- Clamps the bearing of a robot's tool flange to the wrist, and holds its seal.
- Datum: the wrist's front face and the flange's axis; x toward the drive pinion.
- Crossed roller bearing, 60 x 90 x 13, sunk 2 mm into the wrist.
- Lip seal, 70 x 80 x 5, on the flange's 70 mm journal.
- The wrist has six M4 threads on a 100 mm circle, the first at 30°. A 32 mm bore at x = 44, y = 0.5 must be covered.
- The wrist's outline has a 56 mm radius, with a lobe out to x = 66.
- A tool 84 mm across turns at 33 mm from the datum.
- At zero, a key 5 mm wide lies across flange and housing, 195° round from x. The floor of the flange's notch is 27 mm from the datum.
- Tilting moment: 43 N m.
- Spatter outside, grease inside.
- 600 a year.

The bearing stands 11 mm proud of the wrist, and its pocket here is 10.8 mm deep. The housing therefore stops 0.2 mm short of the wrist, and its screws clamp the outer ring and not the joint. Sealant fills the gap.

It is milled from 6061-T6 plate, 24.8 mm thick. Both seats, 90 mm for the bearing and 80 mm for the seal, are bored from the back in one holding, so the seal runs true. The step between them is the clamping shoulder.

The outline follows the wrist, and its lobe closes the pinion's bore. The 84 mm tool passes 8 mm ahead.

Tilting adds about 4 × 43 / (6 × 0.1) = 290 N to the worst screw, little for an M4. The heads sit 9 mm below the front in scallops that open outward, so they can be reached and cleaned. A notch, 3 mm deep, takes the zeroing key. The key must be stepped, as the floor of the flange's notch lies 2 mm ahead of the housing's front.

CAD program (CadQuery, mm):

```python
"""Bearing housing. Z points forward from the wrist's centre, which lies 79 mm behind the wrist's front face."""

import math
import cadquery as cq

LEAD_IN = 0.5
GAUGE = 5  # width of the zeroing key
M4_CLEARANCE = 4.5
CROSSED_ROLLER_OUTER, CROSSED_ROLLER_WIDE = 90, 13
RING_FRONT = 79
RING_R = 56
RING = [(0, 0, RING_R), (52, -17, 14), (52, 17, 14)]  # circles that the outline wraps: x, y, radius
J6_ZERO, J6_ZERO_DEEP = 195, 6
ROLLER_X, BEARING_HOUSING_FRONT, HOUSING_EDGE, J6_SEAL_OUTER = 77, 104, 2, 80
BEARING_HOUSING_BACK = RING_FRONT + 0.2  # it stands clear of the wrist, so that its screws clamp the outer ring (13 +0/-0.1 wide); flange sealant fills the gap
SCALLOP, SCALLOP_LONG = 9, 16  # round the heads of those screws
SCREW_CIRCLE, SCREW_GRIP = 100, 16  # grip: from under the heads to the tapped face

ROLLER_FRONT = ROLLER_X + CROSSED_ROLLER_WIDE


def on_circle(circle, angle):
    x, y, r = circle
    return x + r * math.cos(angle), y + r * math.sin(angle)


# The outline of arcs and their common tangents
body, lower, upper = RING
ear_x, ear_y, ear_r = upper
tangent = math.atan2(ear_y, ear_x) + math.acos((RING_R - ear_r) / math.hypot(ear_x, ear_y))

housing = (
    cq.Workplane("XY", origin=(0, 0, BEARING_HOUSING_BACK))
    .moveTo(ear_x + ear_r, -ear_y)
    .lineTo(ear_x + ear_r, ear_y)
    .threePointArc(on_circle(upper, tangent / 2), on_circle(upper, tangent))
    .lineTo(*on_circle(body, tangent))
    .threePointArc((-RING_R, 0), on_circle(body, -tangent))
    .lineTo(*on_circle(lower, -tangent))
    .threePointArc(on_circle(lower, -tangent / 2), (ear_x + ear_r, -ear_y))
    .close()
    .extrude(BEARING_HOUSING_FRONT - BEARING_HOUSING_BACK)
    .faces(">Z")
    .edges()
    .chamfer(HOUSING_EDGE)
)

# Seats of the bearing and the seal, with their lead-ins
roller_r, seal_r = CROSSED_ROLLER_OUTER / 2, J6_SEAL_OUTER / 2
seats = (
    cq.Workplane("XZ")
    .polyline([
        (0, BEARING_HOUSING_BACK),
        (roller_r + LEAD_IN, BEARING_HOUSING_BACK),
        (roller_r, BEARING_HOUSING_BACK + LEAD_IN),
        (roller_r, ROLLER_FRONT),
        (seal_r, ROLLER_FRONT),
        (seal_r, BEARING_HOUSING_FRONT - LEAD_IN),
        (seal_r + LEAD_IN, BEARING_HOUSING_FRONT),
        (0, BEARING_HOUSING_FRONT),
    ])
    .close()
    .revolve(360, (0, 0, 0), (0, 1, 0))
)

# Clearance holes, and scallops open toward the outside
under_heads = cq.Workplane("XY", origin=(0, 0, RING_FRONT + SCREW_GRIP))
screw_holes = (
    under_heads.polarArray(SCREW_CIRCLE / 2, 30, 360, 6)
    .circle(M4_CLEARANCE / 2)
    .extrude(-SCREW_GRIP)
)
scallops = (
    under_heads.polarArray(SCREW_CIRCLE / 2 + SCALLOP_LONG / 2, 30, 360, 6)
    .slot2D(SCALLOP_LONG + SCALLOP, SCALLOP)
    .extrude(12)
)

# A notch for the zeroing key
notch_long = 12
notch = (
    cq.Workplane("XY", origin=(0, 0, BEARING_HOUSING_FRONT))
    .center(RING_R - 10 + notch_long / 2, 0)
    .slot2D(notch_long + GAUGE, GAUGE)
    .extrude(-J6_ZERO_DEEP / 2)
    .rotate((0, 0, 0), (0, 0, 1), J6_ZERO)
)

result = housing.cut(seats).cut(screw_holes).cut(scallops).cut(notch)
```
